- If a lithium cell vents, its flame must leave away from the hydrogen cylinder beside the pack. This part stands between them.
- Datum: middle of the pack's base; +x points away from the cylinder.
- Pack: 35 (x) × 250 (y) × 80 high, 1.6 kg. Cells swell a little with age.
- Cylinder: 196 across, parallel to the pack, axis at x −125.5, z 46. This leaves 10 mm between the two.
- Felt: 4 thick, on the pack's cylinder side and over its top, inside this part.
- Fuse holder: 24 × 62, bonded on top.
- Straps: two, 20 wide and 1.2 thick, round everything.
- Leads: 6 mm, leaving the top within 7 mm of the outer edge.
- Flame near 1,000 °C for a short time.
- Flight loads to 3 g.
- 120 a year; one pattern must serve packs on either side of the cylinder.

Aluminium melts at about 660 °C, so this has to be steel. Stainless sheet 0.2 mm thick keeps it light: 34,700 mm² × 0.2 mm × 7.9 g/cm³ is about 55 g. It is laser-cut flat and folded on the brake, with 0.5 mm inside radii; only the hems are pressed flat.

The back covers the cylinder side, 255 long and 83 high. Three flanges, each reaching 28 mm from the back's face, fold over the top and both ends. The outer flank stays open, so a vent has an easy way out on the side away from the cylinder. On top, 11 mm of the pack stays bare for the leads.

Each flange has a hem at its free edge: 5 mm more sheet, folded flat within the 28 mm. A raw edge would be only 0.2 mm thick. Both straps bend over the top one on their way down to the pack's outer flank, and vibration would saw them through; the end ones stand close enough to cut a cell's wrapping. The top hem folds to the inside, where its cut edge presses 0.2 mm into the felt and is clear of the straps; the end ones fold to the outside, away from the cells. The hems are about 3 g of the weight.

Felt and steel take 4.2 of the 10 mm gap, and the rest is air and straps. The ends stand 2.3 mm off the pack. The shape is symmetrical along the pack, so the same hood, turned round, fits the other side.

The model, in CadQuery:

```python
"""Battery shield. Covers a pack toward the cylinder, above and at both ends, so that a venting cell blows outward. It stands as on the right."""

import cadquery as cq

BATTERY = (35, 250, 80)
SHIELD_T, SHIELD_R, SHIELD_REACH, BATTERY_PAD = 0.2, 0.5, 28, 4  # a steel hood on each pack, and the felt in it that takes the cells' swelling
SHIELD_HEM = 5  # folded flat at each flange's free edge, and drawn as one with the flange

SHIELD_X = -BATTERY[0] / 2 - BATTERY_PAD - SHIELD_T  # its face toward the cylinder, from the middle of a right-hand pack
SHIELD_TOP = BATTERY[2] + BATTERY_PAD + SHIELD_T

half, top, bend = BATTERY[1] / 2 + 2.5, SHIELD_TOP, SHIELD_R + SHIELD_T
bottom = 1
end_height = top - bend - 1 - bottom
top_width = 2 * (half - bend - 1)
corner = (False, True, False)

# the wall toward the cylinder, with a flange at both ends
ends = (
    cq.Workplane("XY", origin=(SHIELD_X, 0, bottom))
    .box(SHIELD_REACH, 2 * half, end_height, centered=corner)
    .edges("|Z and <X")
    .fillet(bend)
    .faces(">X or |Z")
    .shell(-SHIELD_T)
)

# the same wall, with the flange above
hood = (
    cq.Workplane("XY", origin=(SHIELD_X, 0, bottom))
    .box(SHIELD_REACH, top_width, top - bottom, centered=corner)
    .edges("<X and >Z")
    .fillet(bend)
    .faces(">X or <Z or |Y")
    .shell(-SHIELD_T)
    .union(ends)
)

hem = SHIELD_X + SHIELD_REACH - SHIELD_HEM
hood = hood.union(
    cq.Workplane("XY", origin=(hem, 0, top - 2 * SHIELD_T)).box(SHIELD_HEM, top_width, 2 * SHIELD_T, centered=corner)
)  # inward, into the felt
for side in (1, -1):
    hood = hood.union(
        cq.Workplane("XY", origin=(hem, side * half, bottom)).box(SHIELD_HEM, 2 * SHIELD_T, end_height, centered=corner)
    )  # outward, away from the cells

result = hood.edges(">X").filter(lambda fold: fold.Length() > 1).fillet(0.9 * SHIELD_T)  # the folds are round
```
